- Sets the tension of a track belt by moving the idler's axle 2.5 mm each way. One sits at each end of the axle, and both ends must move alike.
- Datum: the axle's centre at mid travel. The axle is 14.98 in diameter, with a flat 6 mm from its centre at each end.
- The part lies against a fixed plate. A key stands 2.5 mm proud of that plate, its face 26.5 mm from the datum; the belt pulls the axle toward it.
- At the outer end the plate has a slot 40 wide and 45 long, along the travel. A cap turns and slides in it, with four M4 screws on a 34 circle that clamp the plate between cap and cam.
- Room: a sleeve on the axle begins 4.2 mm from the plate.
- Load: about 200 N on the key.
- Wet; 1,200 a year.

An eccentric disc turned by the axle itself does the job in 4 mm of thickness, where a tensioning screw at each end would have to be set twice. The disc's centre lies 2.5 mm off its bore, so half a turn moves the axle through the full 5 mm. The bore has a flat at 6.1 that matches the axle's, which makes both cams turn together.

The diameter of 53 puts the rim on the key at mid travel. It also covers the 40 mm slot with 4 mm to spare at each end, wherever the axle stands, so the cap's screws have plate to clamp on.

Four M4 threads go right through. I use them in all the cams, so that inner and outer ones are the same piece. It is laser-cut from 304 stainless, which bears the key's narrow contact and the water, and then tapped and tumbled.

CAD program (FreeCAD, mm):

```python
"""Tension cam."""

import math
import FreeCAD as App
import Part
from FreeCAD import Vector


def polar(radius, angle, centre=(0, 0)):
    return centre[0] + radius * math.cos(math.radians(angle)), centre[1] + radius * math.sin(math.radians(angle))


def circle_of(radius, count, first=0, centre=(0, 0)):
    return [polar(radius, first + 360 * k / count, centre) for k in range(count)]


SHAFT_D = 15
CAP_SCREWS = circle_of(17, 4)
CAM_D = 53
CAM_T = 4
CAM_THROW = 2.5
AXLE_FLAT = 6


cam = Part.makeCylinder(CAM_D / 2, CAM_T, Vector(0, CAM_THROW, 0))

shaft = Part.makeCylinder(SHAFT_D / 2 + 0.1, CAM_T)
flat = Part.makeBox(SHAFT_D, SHAFT_D, CAM_T, Vector(AXLE_FLAT + 0.1, -SHAFT_D / 2, 0))
cam = cam.cut(shaft.cut(flat))

for x, y in CAP_SCREWS:
    cam = cam.cut(Part.makeCylinder(4 / 2, CAM_T, Vector(x, y, 0)))

result = cam
Part.show(result)
```
